A push handle is screwed to a robot through its plastic body shell. If the screws clamp the plastic, it creeps and they work loose. This insert takes the clamping force where the shell would be.

- Datum: the shell's upright axis at the screws' height, x to the side, y forward.
- Shell: 3 mm ASA, outside radius 220 mm. It can be opened where needed, and the insert can be bonded in.
- Outside lies the handle's foot, 30 mm high, from y −88 to −21. Inside lies a metal block, 40 mm high, from y −80 to y −40. Both are curved to the shell.
- Two M6 screws run parallel to x, at y −52 and −68. Each clamps with about 6 kN.
- Staff push the handle with up to 200 N.
- No part of the opening may show beside the foot.

Each robot has two, so make 600 a year.

The clamping force has to pass from foot to block through something that doesn't creep. Aluminium sheet as thick as the shell, 3 mm, does that. It is laser-cut and curved to the shell's radius, so it lies flush on both sides.

At 24 mm high, it hides behind the 30 mm foot with 3 mm to spare above and below. It spans 10°, about 38 mm, and stays within the inner block's width, so the block backs all of it. Less its holes, it has about 780 mm² of face. Two screws at 6 kN press it with 15 MPa, far below yield.

The two holes are 9 mm, large for M6. They are cut square to the curved sheet, but the screws pass at 14° to 18° to it and shift sideways by up to 1 mm through the thickness. Corners of 3 mm radius suit a routed opening in the shell.

CAD program (CadQuery, mm):

```python
"""Handle pad. Fills a window in the shell, so that the handle's screws clamp metal only.
Drawn with its middle on +x; on the robot, its middle lies 16° behind the x axis, on either side."""

import math
import cadquery as cq

WALL = 3
BODY_R = 220
HANDLE_SCREW_Y = (-68, -52)
HANDLE_PAD_H, HANDLE_PAD_SPAN = 24, 10
CLEAR = {3: 3.4, 4: 4.5, 5: 5.5, 6: 6.6, 8: 9}

HANDLE_ANGLES = [math.degrees(math.asin(y / (BODY_R - WALL / 2))) for y in HANDLE_SCREW_Y]


def sector(r0, r1, z0, z1, span, corner=0):
    """A curved panel about +x, with radial edges and round corners."""
    panel = (
        cq.Workplane("XZ")
        .polyline([(r0, z0), (r1, z0), (r1, z1), (r0, z1)])
        .close()
        .revolve(span, (0, 0, 0), (0, 1, 0))
        .rotate((0, 0, 0), (0, 0, 1), -span / 2)
    )
    if corner:
        panel = panel.edges("%LINE and (not |Z)").fillet(corner)
    return panel


half = (HANDLE_ANGLES[1] - HANDLE_ANGLES[0]) / 2
pad = sector(BODY_R - WALL, BODY_R, -HANDLE_PAD_H / 2, HANDLE_PAD_H / 2, HANDLE_PAD_SPAN, 3)
bore = cq.Workplane("YZ", origin=(BODY_R + 1, 0, 0)).circle(CLEAR[8] / 2).extrude(-2 * WALL)
for a in (half, -half):
    pad = pad.cut(bore.rotate((0, 0, 0), (0, 0, 1), a))

result = pad
```
